Under the die of a 3,200 mm press brake, a row of wedge pairs lifts the die holder to cancel the sag of the bed. This part forms the middle pair: one lies on a sliding strip, and an identical one hangs upside down from the holder.

- At zero lift, strip and holder are 88 mm apart, with flat, parallel faces.
- The strip slides 40 mm lengthwise, and must raise the holder by 2 mm.
- Strip and holder each have two M8 threads on their centre line, 90 mm either side of the wedge's middle. The strip is 12 mm thick and tapped through.
- Side walls stand 79 mm apart. The next pairs are centred 330 mm away.
- The press's 1,100 kN is spread over its length, which puts about 113 kN on this pair. The strip moves only without bending load.
- The sliding faces are oiled by hand, in a dusty workshop.
- 80 are needed a year.

A 2 mm rise over 40 mm of travel fixes the slope at 1 in 20. Two identical wedges share the 88 mm gap, so each is 44 mm high at its middle.

I make it 270 mm long and 60 mm wide. That leaves 60 mm to the next wedge on the strip and 9.5 mm to each side wall. At full travel 230 mm still overlap. Less the screw recesses, about 13,100 mm² carries 113 kN, or 8.6 MPa.

Plain C45 is enough for that pressure, but the faces rub under dust. The block is drilled while still square, then faced on a sine plate, and the slope is induction-hardened and ground.

The screws enter from the sliding face, so their heads must stay below it. The 15 mm counterbores stop 25 mm above the base. An M8 head then lies about 6 mm under the slope even at the thin end, and a 35 mm screw reaches 10 mm into the 12 mm strip without coming through.

The model, in CadQuery:

```python
"""Centre wedge."""

import cadquery as cq

CLEARANCE = 9
HEAD = 13

WEDGE = (270, 60, 44)
WEDGE_SLOPE = 1 / 20
WEDGES = ("Centre wedge", "Inner wedge", "Middle wedge", "Outer wedge", "End wedge")
WEDGE_SLOPES = {name: WEDGE_SLOPE * (1 - (k / 4) ** 2) for k, name in enumerate(WEDGES)}  # a parabola up to 2 high; bed and ram part by 0.9 at 1,100 kN
WEDGE_SCREWS = [(-90, 0), (90, 0)]
grip = 25
name = "Centre wedge"

(length, width, height), slope = WEDGE, WEDGE_SLOPES[name]
sunk = 30

wedge = (
    cq.Workplane("XZ")
    .polyline([
        (-length / 2, 0),
        (length / 2, 0),
        (length / 2, height - slope * length / 2),
        (-length / 2, height + slope * length / 2),
    ])
    .close()
    .extrude(width / 2, both=True)
)

# Clearance holes, counterbored if the heads are sunk.
wedge = (
    wedge.copyWorkplane(cq.Workplane("XY", origin=(0, 0, grip + sunk)))
    .pushPoints(WEDGE_SCREWS)
    .cboreHole(CLEARANCE, HEAD + 2, sunk)
)

result = wedge
```
